- Keeps two neighbouring rollers of a crossed roller bearing from rubbing on each other.
- The bearing has 40 rollers, 3.5 mm in diameter and 3.4 long, on a 59 mm circle. Each roller's axis stands at 90° to the next one's.
- Evenly spaced, two neighbours come within 1.115 mm of each other.
- The rollers run in a channel of square section, 3.498 mm a side, standing on its corner; this part travels in it too.
- Rollers and separators are fed in one at a time through a hole, so the full train needs a little total play, but not enough for a separator to tip over.
- Greased, up to 70 °C, about 27 rpm at the output; it only pushes and is pushed.
- 40 per bearing, 120,000 a year.

At 120,000 a year and with hardly any load, a moulded piece is the obvious choice. PA6 slides well on greased steel.

The part is a disc 2.8 mm across and 1.8 thick, small enough to run free in the 3.498 mm channel. Each face has a saddle, and the two saddles lie at 90° because the rollers do. The rollers then hold the disc in place and stop it from turning. The saddles have a 2 mm radius against the roller's 1.75, so they touch near the middle and leave room for grease at the sides.

The web between the saddles sets the play: 40 × (1.115 − 1.08) = 1.4 mm over the whole train. The last roller must pass two saddle lips of 0.36 mm, 0.72 together, so it goes in. With all the play gathered at one disc, its two rollers stand 1.08 + 1.4 = 2.48 mm apart, less than its 2.8 mm diameter, so it can't tip over onto its edge. The web matters more than any other size, and the pieces are sorted by it.

CAD program (build123d, mm):

```python
"""Separator. A saddle on each face."""

from build123d import *

SEPARATOR_D, SEPARATOR_L, SADDLE_R = 2.8, 1.8, 2
SEPARATOR_WEB = 1.08  # sorted by it, they leave the whole train 1.4 of play: enough for the last roller, too little for a separator to fall over

with BuildPart() as separator:
    with BuildSketch():
        Circle(SEPARATOR_D / 2)
    extrude(amount=SEPARATOR_L / 2, both=True)
    for side, turn in ((1, (90, 0, 0)), (-1, (0, 90, 0))):
        with Locations((0, 0, side * (SEPARATOR_WEB / 2 + SADDLE_R))):
            Cylinder(SADDLE_R, 2 * SEPARATOR_D, rotation=turn, mode=Mode.SUBTRACT)

result = separator.part
```
